Design the right wing panel, 1,500 a year, for a twin-motor survey drone of 6.5 kg; it carries 121 N of lift in a pull-up and 30 N of thrust. From the aircraft's centreline (x), the leading edge and the root chord plane, it continues a section of 291 mm chord and 35 mm thickness at a joint at x = 118, where a nylon rib caps it out to x = 142 and 232 mm aft; bending goes into carbon tubes 7 mm above the chord plane, 16 mm across to x = 564 and 14 mm on to x = 876, both 70 mm aft, and 10 mm across to x = 300, 175 mm aft. At x = 250 it holds a 39.8 mm square firewall, 14 mm ahead of the leading edge, for a 35 mm motor, and an air-cooled controller of 56 × 26 × 11 mm; an aileron from x = 556 to 904 hinges 187 mm aft, driven by a 28 × 13 × 30 mm servo, and the tip stays within x = 1,100.

Since the tubes take the bending, the panel only has to hold its shape and pass the air's load and the thrust to them. Steam-moulded bead foam suits that.

Blind bores that reach 760 mm from the root would need long, thin cores, and a harness would have to be threaded in, so I leave the underside open up to the tubes' axis. They lie in half-round grooves, and a separate strip closes the gap later. Between the grooves, shallow hollows save foam and pass the leads, with 7 to 12 mm of foam left above them.

The chord tapers to 233 mm and the thickness to 27 mm at x = 920, and a rounded, drooped tip ends at x = 976. The trailing edge is 3.2 mm thick so that the beads fill it.

The front of the nacelle is moulded in one with the wing, and its tail belongs to the strip. A 40 mm square recess takes the firewall. An 18 mm wide duct below the motor feeds the controller's pocket, and a small hole in the upper skin lets warm air out. The servo's pocket opens downward, in line with the aileron's horn.

The nacelle's front ends 44 mm ahead of the leading edge, and the duct's floor 36 mm ahead. That leaves about 3.5 mm of foam at both, and the beads need 3.2 mm. Carried on to 47 mm, the duct's floor would run out to nothing at about 43 mm, and the recess's upper corners would have only 2 mm of foam at the front.

The model, in FreeCAD:

```python
"""Right wing."""

import math

import FreeCAD as App
import Part
from FreeCAD import Vector

SPAN = 1952
DRAFT, FOAM_DRAFT = 1, 2
PLAY = 0.2
SEAM = 0.3
EDGE_T = 3.2  # trailing edges are as thick as the foam needs to fill
ROOT = (0, -291, 34, 8, 0)
JOINT_X = 118
BAND_X = 142
BAND_Y = -232
PANEL = [(110, *ROOT), (272, 0, -287, 34, 8, 0), (434, 0, -277, 32, 8, 0), (596, 0, -262, 30, 8, 0), (758, 0, -246, 28, 7.5, 0), (920, 0, -233, 26, 7, 0)]
PANEL_TIP = [PANEL[-1], (938, -2, -232, 25, 7, -0.5), (953, -12, -231, 21, 7, -3), (964, -34, -230, 15, 6, -6), (970, -70, -229, 10, 4, -8),
             (974, -125, -228, 6, 2, -10), (SPAN / 2, -180, -228, 3, 0.5, -11)]
MOTOR_X, NACELLE_Y = 250, 47
NACELLE = [(NACELLE_Y, 26, -26, 0, 24, 2.9, 3), (43, 29, -30, 0, 26, 2.7, 3), (28, 33, -35, 0, 29, 2.4, 3.4), (0, 37, -38, -2, 30, 2.1, 4),
           (-35, 38, -38, -5, 28, 1.9, 4), (-72, 36, -38, -6, 23, 1.8, 4), (-112, 32, -37, -4, 18, 2, 4), (-152, 22, -23, 0, 14, 2, 2.8), (-185, 7, -2, 4, 10, 2, 2)]
VENT, VENT_D = (253, -98), 11  # warm air leaves the controller's pocket through the wing's upper skin
SPAR_Z = 7
MAIN_Y, MAIN_D, MAIN_L = -70, 14, 1000
REAR_Y, REAR_D, REAR_L = -175, 8, 600
END_FLOAT = 4  # beyond each end of a joiner or spar, so that the ribs always meet first
SLEEVE_END_X, SPAR_X = 564, (MAIN_L / 2 + END_FLOAT, 876)
GROUND = 0.15  # joiners and spars are ground this much under size, to slide or be glued in stock tubes
RIB_WALL = 1.6
RIB_BOSS = 14
PLUG_Y = -124
SPAR_COVER = [(120, -52), (120, -192), (330, -192), (400, -164), (643, -164), (643, -82), (890, -82), (890, -52)]
BAYS, BAY_Y = [(122, 200, 15), (210, 330, 15), (340, 480, 14), (490, 634, 12)], (-157, -86)  # hollows: from x, to x, ceiling
FIREWALL_Y, FIREWALL_T, RECESS, RECESS_R = 14, 4, 40, 7
CROSS_PITCH = 29
NUT_FLANGE = (9, 0.8)
ESC_Y = -53
ESC_ROOF = -9
ESC_LID_Z = -35
INLET_W, INLET_Z = 18, (-29, -17)  # ram air enters under the motor, where the phase leads turn aft
FRONT_Y, INLET_FLOOR_Y = 44, 36  # the nacelle's front and the duct's floor end where the foam is still thick enough to fill
OUTLET, OUTLET_Y, OUTLET_ROOF = (24, 80), -140, -18  # and leaves through the nacelle's tail


def eased(rows, count, weight=3.0, crowd=0.1):
    """Rows at gentle steps, crowded toward the ends, on curves that pass through the given ones without overshoot."""
    steps = [math.hypot(b[0] - a[0], weight * max(abs(v - u) for u, v in zip(a[1:5], b[1:5]))) for a, b in zip(rows, rows[1:])]
    rates = [[(v - u) / h for u, v in zip(a, b)] for a, b, h in zip(rows, rows[1:], steps)]
    slopes = [rates[0], *([2 * p * q / (p + q) if p * q > 0 else 0 for p, q in zip(a, b)] for a, b in zip(rates, rates[1:])), rates[-1]]
    out = []
    for i in range(count):
        share = i / (count - 1)
        s, k = sum(steps) * (share - crowd * math.sin(2 * math.pi * share)), 0
        while k < len(steps) - 1 and s > steps[k]:
            s, k = s - steps[k], k + 1
        t, h = s / steps[k], steps[k]
        out.append([(1 + 2 * t) * (1 - t) ** 2 * a + t * (1 - t) ** 2 * h * p + t * t * (3 - 2 * t) * b + t * t * (t - 1) * h * q
                    for a, b, p, q in zip(rows[k], rows[k + 1], slopes[k], slopes[k + 1])])
    return out


def spline(points, periodic=False):
    curve = Part.BSplineCurve()
    curve.interpolate(Points=points, PeriodicFlag=periodic, Parameters=[float(k) for k in range(25)])
    return curve.toShape()


def oval(y, half, keel, mid, crown, above, below):
    """One closed section of the fuselage or a nacelle."""
    points = []
    for k in range(24):
        turn = math.radians(210 + 15 * k)
        c, s = math.cos(turn), math.sin(turn)
        power, high = (above, crown - mid) if s > 0 else (below, mid - keel)
        reach = (abs(c) ** power + abs(s) ** power) ** (-1 / power)
        points.append(Vector(half * reach * c, y, mid + high * reach * s))
    return Part.Wire([spline(points, True)])


def foil_z(row, y, side):
    """Height of a section's upper (1) or lower (-1) skin at y: a NACA four-digit section with a blunt trailing edge."""
    lead, trail, thick, camber, lift = row
    u = max((lead - y) / (lead - trail), 0)
    half = 5 * thick * (0.2969 * math.sqrt(u) - 0.126 * u - 0.3516 * u ** 2 + 0.2843 * u ** 3 - 0.1036 * u ** 4) + u * EDGE_T / 2
    return lift + camber * (1 - ((u - 0.4) / (0.4 if u < 0.4 else 0.6)) ** 2) + side * half


def row_at(rows, x):
    a, b = next((a, b) for a, b in zip(rows, rows[1:]) if min(a[0], b[0]) <= x <= max(a[0], b[0]))
    return [u + (v - u) * (x - a[0]) / (b[0] - a[0]) for u, v in zip(a[1:], b[1:])]


def skin_z(rows, x, y, side):
    return foil_z(row_at(rows, x), y, side)


def foil(x, *row, inset=0.0, end=None):
    """An aerofoil across X; with inset, that much inside its skin and cut off at y = end."""
    lead, end = row[0], row[1] if end is None else end
    points = []
    for k in range(-12, 13):
        y, side = lead + (end - lead) * (k / 12) ** 2, math.copysign(1, k)
        inward = Vector(0, -1, 0)
        if k:
            inward = Vector(0, (foil_z(row, y + 0.01, side) - foil_z(row, y - 0.01, side)) * side, -0.02 * side)
            inward.normalize()
        points.append(Vector(x, y + inset * inward.y * (abs(k) < 12), foil_z(row, y, side) + inset * inward.z))
    return Part.Wire([spline(points), Part.makeLine(points[-1], points[0])])


def smooth_loft(sections):
    return Part.makeLoft(sections, True, False, False, 8)


def aerofoil_body(rows, end):
    """A lifting surface along X, with its rounded tip or flared root."""
    body = smooth_loft([foil(*row) for row in rows])
    return body.fuse(smooth_loft([foil(*row) for row in eased(end, 12, 0.4, 0)]))


def nacelle():
    return smooth_loft([oval(*row) for row in eased(NACELLE, 16)]).translated(Vector(MOTOR_X, 0, 0))


def block(x, y, z):
    """A box between two values on each axis."""
    return Part.makeBox(x[1] - x[0], y[1] - y[0], z[1] - z[0], Vector(x[0], y[0], z[0]))


def rod(a, b, d, d_end=None):
    a = Vector(*a)
    way = Vector(*b) - a
    if d_end:
        return Part.makeCone(d / 2, d_end / 2, way.Length, a, way)
    return Part.makeCylinder(d / 2, way.Length, a, way)


def outline(at, size, z, r=0.0):
    x, y = at
    a, b = size[0] / 2 - r, size[1] / 2 - r
    corners = [Vector(x + i * a, y + k * b, z) for i, k in ((1, 1), (-1, 1), (-1, -1), (1, -1))]
    if not r:
        return Part.makePolygon(corners + corners[:1])
    arcs = [Part.makeCircle(r, corner, Vector(0, 0, 1), 90 * i, 90 * i + 90) for i, corner in enumerate(corners)]
    edges = []
    for arc, following in zip(arcs, arcs[1:] + arcs[:1]):
        edges += [arc, Part.makeLine(arc.valueAt(arc.LastParameter), following.valueAt(following.FirstParameter))]
    return Part.Wire(edges)


def drafted(at, size, z0, z1, r=0.0, draft=DRAFT):
    """A pad or pocket along Z that has its size at z0 and narrows toward z1."""
    lean = abs(z1 - z0) * math.tan(math.radians(draft))
    return Part.makeLoft([outline(at, size, z0, r), outline(at, [v - 2 * lean for v in size], z1, r and max(r - lean, 0.3))], True, True)


def prism(points, start, end, r=0.0):
    corners = [Vector(x, y, start) for x, y in points]
    solid = Part.Face(Part.makePolygon(corners + corners[:1])).extrude(Vector(0, 0, end - start))
    if r:
        solid = solid.makeFillet(r, [e for e in solid.Edges if e.BoundBox.ZLength > 1])
    return solid


def place(origin, x=(1, 0, 0), z=(0, 0, 1)):
    x, z = Vector(*x), Vector(*z)
    return App.Placement(Vector(*origin), App.Rotation(x, z.cross(x), z, "ZXY"))


def put(at, shape):
    return shape.transformed(at.toMatrix())


def grid(pitch):
    return [(i * pitch[0] / 2, k * pitch[1] / 2) for i in (1, -1) for k in (1, -1)]


def middle(ends):
    return sum(ends) / 2


def extent(ends):
    return abs(ends[1] - ends[0])


# The servo's output axis is Z and the arm's middle plane z = 0; the case lies below, its long end toward +X.
SERVO_L, SERVO_W, SERVO_H = 28, 13, 30
SERVO_MID = (SERVO_L - SERVO_W) / 2
EAR_Z, EAR_L = (-14, -12), 5
LINK = 74
HINGE_W, LEAF_L, KNUCKLE_D, HINGE_GAP, END_GAP = 10, 13, 3, 1, 3
AILERON_X, HINGE_Y = (556, 904), -187
HINGES = (659, 799)
HORN_X = 685


def hinge_at(x):
    """A frame on the hinge's axis, X along it."""
    a, b = (Vector(u, HINGE_Y, skin_z(PANEL, u, HINGE_Y, 1) - KNUCKLE_D / 2) for u in AILERON_X)
    along = b - a
    return place(a + along * ((x - a.x) / (b.x - a.x)), along, along.cross(Vector(0, 1, 0)))


def skin(x, y, side):
    """Height of a skin over the hinge's axis, y ahead of it."""
    origin = hinge_at(x).Base
    return skin_z(PANEL, x, origin.y + y, side) - origin.z


def leaf(x):
    """A hinge's forward leaf, lying along the skin."""
    rise = skin(x, LEAF_L, 1) - KNUCKLE_D / 2
    return hinge_at(x) * place((0, 0, 0), (0, LEAF_L, rise), (0, -rise, LEAF_L))


def hinge_seats():
    notches = [put(hinge_at(x), block((-HINGE_W / 2 - 0.5, HINGE_W / 2 + 0.5), (-2, 2), (-2, 9))) for x in HINGES]
    return notches + [put(leaf(x), block((0, LEAF_L + SEAM), (-HINGE_W / 2 - SEAM, HINGE_W / 2 + SEAM), (-0.5, 6))) for x in HINGES]


def cut_outs():
    """What the fixed surface loses: the moving surface's room, the hinges' seats, the servo's pocket and the arm's well."""
    axis = skin(HORN_X, LINK + SERVO_MID, -1) + SERVO_W / 2 + 0.5
    at = hinge_at(HORN_X) * place((0, LINK, axis), (0, 1, 0), (1, 0, 0))
    case, deep = (-SERVO_W / 2 - PLAY, SERVO_L - SERVO_W / 2 + PLAY), (-40, SERVO_W / 2)
    return [put(hinge_at(AILERON_X[0]), block((-END_GAP, extent(AILERON_X) + END_GAP), (-150, HINGE_GAP / 2), (-60, 60))), *hinge_seats(),
            put(at, block(case, deep, (-SERVO_H - 4 - PLAY, -4))),
            put(at, block((case[0] - EAR_L, case[1] + EAR_L), deep, (EAR_Z[0] - 0.5, EAR_Z[1] + 0.5))),
            put(at, block((-14, 14), deep, (-4.5, 9)))]


FIREWALL_AT = place((MOTOR_X, FIREWALL_Y, 0), (0, 0, 1), (0, 1, 0))  # its own Z is the thrust line, its own X points up
TENON_X = JOINT_X + RIB_BOSS
LEAD_Y = HINGE_Y + LINK + SERVO_MID
LEAD_SLOT_X = 600


def band(x0, inset0, x1, inset1):
    """A length of the root section as far back as the band reaches, set in from the skin."""
    return Part.makeLoft([foil(x, *ROOT, inset=inset, end=BAND_Y + inset) for x, inset in ((x0, inset0), (x1, inset1))], True, True)


def motor_recess(reach=NACELLE_Y):
    """The motor's recess, the nuts' pockets, and the air passages under and behind the firewall."""
    room = [
        drafted((0, 0), (RECESS, RECESS), -FIREWALL_T, reach, RECESS_R, -0.5),
        drafted((-6, 0), (26, 16), 0, -24, 4),
        drafted((middle(INLET_Z), 0), (extent(INLET_Z), INLET_W), -18, reach, 3, -0.5),
        drafted((INLET_Z[1] - 16, 0), (32, INLET_W + 2), INLET_FLOOR_Y - FIREWALL_Y, reach, draft=-0.5),  # no floor ahead of here
        *[rod((x, y, 0), (x, y, -FIREWALL_T - 3), NUT_FLANGE[0] + 0.4) for x, y in grid((CROSS_PITCH, CROSS_PITCH))],
    ]
    return [put(FIREWALL_AT, shape) for shape in room]


def controller_pocket():
    return drafted((MOTOR_X, ESC_Y), (32, 108), ESC_ROOF, -50, 5, -FOAM_DRAFT)


def wing_blank():
    """Wing and spar cover as one."""
    wing = aerofoil_body(PANEL, PANEL_TIP).fuse(nacelle())
    root = [(100, 20), (100, -320), (JOINT_X + SEAM, -320), (JOINT_X + SEAM, BAND_Y - PLAY), (BAND_X, BAND_Y - PLAY), (BAND_X, 20)]
    wing = wing.cut(prism(root, -40, 40))
    wing = wing.fuse(band(TENON_X, RIB_WALL + 0.25, BAND_X + 3, RIB_WALL))
    wing = wing.cut([rod((end, y, SPAR_Z), (JOINT_X, y, SPAR_Z), d + 0.1) for y, d, end in
                     ((MAIN_Y, MAIN_D + 2, SLEEVE_END_X), (MAIN_Y, MAIN_D - GROUND, SPAR_X[1] + END_FLOAT), (REAR_Y, REAR_D + 2, REAR_L / 2 + END_FLOAT))])
    wing = wing.cut([drafted((middle((x0, x1)), middle(BAY_Y)), (x1 - x0, extent(BAY_Y)), SPAR_Z, z, 6, FOAM_DRAFT) for x0, x1, top in BAYS for z in (top, 0.5)])
    wing = wing.cut(block((BAYS[0][1] - 8, BAYS[1][0] + 8), (PLUG_Y - 18, PLUG_Y + 22), (2, 12)))  # cable ways
    wing = wing.cut(block((BAYS[1][1] - 8, HORN_X - 30), (LEAD_Y - 5.5, LEAD_Y + 5.5), (1.5, SPAR_Z + 1)))
    wing = wing.cut(block((LEAD_SLOT_X, HORN_X - 30), (LEAD_Y - 3, LEAD_Y + 3), (-20, 2)))
    wing = wing.cut(block((MOTOR_X - 50, MOTOR_X + 50), (FRONT_Y, NACELLE_Y + 1), (-50, 50)))
    wing = wing.cut(motor_recess())
    wing = wing.cut(controller_pocket())
    wing = wing.cut(drafted((MOTOR_X, OUTLET_Y), OUTLET, OUTLET_ROOF, -50, 4, -FOAM_DRAFT))
    wing = wing.cut(drafted((MOTOR_X, ESC_Y), (42.6, 118.6), ESC_LID_Z, -50, 6, -FOAM_DRAFT))
    return wing.cut([rod((*VENT, 10), (*VENT, 30), VENT_D - 1, VENT_D), drafted((MOTOR_X, VENT[1] + 1), (24, 19), ESC_ROOF - 1, 2, 4, FOAM_DRAFT)])


def make_right_wing():
    wing = wing_blank().cut(prism(SPAR_COVER, -60, SPAR_Z, 5))
    return wing.cut(cut_outs()).removeSplitter()


result = make_right_wing()
Part.show(result)
```
